This plate carries the camera pedestal on an inspection robot and roofs the open top of the hood below. Take the pedestal's axis as datum, x towards the robot's end.

- Four posts below, M6 threads in their ends: x = 45 and -55, y = ±87.
- Pedestal foot above: M6 screws from inside it at x = ±40, y = ±40, reaching 7 mm below the foot. Once the hood is closed, nobody can reach under the plate to hold a nut.
- Three cable plugs, 15 mm across, pass in soft grommets that need 20 mm openings at x = 0, y = 0 and ±26.
- The hood's top edge, 1 mm below: from x = -72 to 80, y = ±110, outer corners cut by 20 mm.

Apart from the pedestal, nothing may stand proud on top. It and the head weigh 15 kg, centred 280 mm up; allow 2 g sideways. Outdoor use, 200 a year.

With no access below once the hood is closed, the plate itself must hold the pedestal's threads. That points to 6 mm 6061-T6, which gives each M6 screw six millimetres of thread.

The sideways case is 15 × 19.6 × 0.28 = 82 N·m. Over the 80 mm screw spacing it pulls 515 N on each of two screws. The posts react with 471 N per side, 47 mm outside the screw line, so the plate bends with 22 N·m. Across the 143 mm left between the tapped holes that is 26 MPa.

The outline follows the hood's top edge and runs 3 mm past its inner end, so it covers the whole opening. The post screws are countersunk from above to keep the top flat. The three 20 mm openings leave 6 mm webs.

Laser cutting makes the outline and openings without a tool. Countersinking and tapping follow, then tumbling to take off the sharp edges.

The model, in build123d:

```python
"""Head deck. The solid's x runs towards the robot's end from the middle of its body, so the pedestal's axis is at x = 181, y = 0; z = 0 is the underside."""

from collections import namedtuple
from build123d import *

PAN_X = -158
TUB_X = 23
TUB_Z = 85
TUB_H = 284
BAR_X, POST_Y = (-203, -103, 172, 246), 87
TOP_T = 5
TOP_GAP = 4
DECK_Z, DECK_T = 435, 6
SOCKET_X = (PAN_X, 209)
SOCKET_Y = (-26, 0, 26)
SOCKET_WAY = 20
TOP_Z = TUB_Z + TUB_H + TOP_GAP
POST_L = DECK_Z - TOP_Z - TOP_T
DECK_TOP = DECK_Z + DECK_T
CROWN_X, CROWN_Y, CROWN_CUT = 261, 110, 20
HEAD_HOOD_FROM = 109
PED_T = 5
PED_BOLT = 40
PITCH = {3: 0.5, 4: 0.7, 5: 0.8, 6: 1, 8: 1.25}
CLEAR = {3: 3.4, 4: 4.5, 5: 5.5, 6: 6.6, 8: 9, 12: 12.5}
Holes = namedtuple("Holes", "kind d depth places")  # kind: cut (with the outline), drill, well (blind), ream, spot (flat floor), sunk, tap, blind (tap)
Z = Vector(0, 0, 1)
HIGH = (Align.CENTER, Align.CENTER, Align.MAX)
SIDES = (-1, 1)


def at(x, y, z, way=Z, across=None):
    """A place whose z points along way."""
    return Location(Plane((x, y, z), x_dir=across, z_dir=way))


def grid(x, y, z=0, way=Z):
    return [at(a * x, b * y, z, way) for a in SIDES for b in SIDES]


def on(frames, places):
    """The places on one frame, or on each of several."""
    return [f * p for f in (frames if isinstance(frames, list) else [frames]) for p in places]


def within(frame, places):
    return on(frame.inverse(), places)


def sunk(places, depth):
    return [p * Pos(0, 0, -depth) for p in places]


ENDS = [Pos(TUB_X, 0, 0) * Rot(0, 0, a) for a in (180, 0)]  # head end, mast end
POSTS = [Pos(x, s * POST_Y, DECK_Z - POST_L) for x in BAR_X for s in SIDES]
TOP_FACE = Pos(0, 0, TOP_Z + TOP_T)
SOCKETS = on(TOP_FACE, [Pos(x, y) for y in SOCKET_Y for x in SOCKET_X])
DECK_SCREWS = sunk(POSTS, -POST_L - DECK_T)
DECKS = [e * Pos(0, 0, DECK_Z) for e in ENDS]
PEDESTAL = Pos(PAN_X, 0, DECK_TOP)
PED_SCREWS = on(PEDESTAL, grid(PED_BOLT, PED_BOLT, PED_T))


def drill(holes):
    """Sinks the holes into the part being built. Threads stand at their major diameter."""
    for kind, d, depth, places in holes:
        with Locations(*places):
            Cylinder((CLEAR[d] if kind == "sunk" else d) / 2, depth, align=HIGH, mode=Mode.SUBTRACT)
            if kind == "blind":
                Cylinder((d - PITCH[d]) / 2, depth + 3 * PITCH[d], align=HIGH, mode=Mode.SUBTRACT)
            if kind == "sunk":
                with Locations((0, 0, 1)):
                    Cone(d / 2, 1.12 * d + 1, 0.62 * d + 1, align=HIGH, mode=Mode.SUBTRACT)


def outline(points, radius=0):
    """A polygon with all corners rounded, or those that a dictionary names by their number."""
    with BuildSketch() as sketch:
        with BuildLine():
            Polyline(*points, close=True)
        make_face()
        radii = radius if isinstance(radius, dict) else dict.fromkeys(range(len(points)), radius)
        for k, r in radii.items():
            if r:
                fillet(sketch.vertices().sort_by_distance((*points[k], 0))[0], r)
    return sketch.sketch


def pad(sketch, z0, z1, plane=Plane.XY, mode=Mode.ADD):
    extrude(plane.offset(z0) * sketch, z1 - z0, dir=plane.z_dir, mode=mode)


def mirrored(half):
    """A path that is symmetric about the x axis, from its half at positive y."""
    return [(x, -y) for x, y in reversed(half)] + half


def prism(sketch, z0, z1, holes=(), plane=Plane.XY):
    with BuildPart() as piece:
        pad(sketch, z0, z1, plane)
        drill(holes)
    return piece.part


PLUG_WAYS = lambda sockets, z: [Pos(p.position.X, p.position.Y, z) for p in sockets]
HEAD_DECK_HOLES = [
    Holes("sunk", 6, DECK_T, within(DECKS[0], DECK_SCREWS[:4])),
    Holes("tap", 6, DECK_T, within(DECKS[0], sunk(PED_SCREWS, PED_T))),
    Holes("cut", SOCKET_WAY, DECK_T, within(DECKS[0], PLUG_WAYS(SOCKETS[::2], DECK_TOP))),
]
start = HEAD_HOOD_FROM - 3
holes = HEAD_DECK_HOLES

result = prism(outline(mirrored([(CROWN_X, CROWN_Y - CROWN_CUT), (CROWN_X - CROWN_CUT, CROWN_Y), (start, CROWN_Y)]), 2), 0, DECK_T, holes)
```
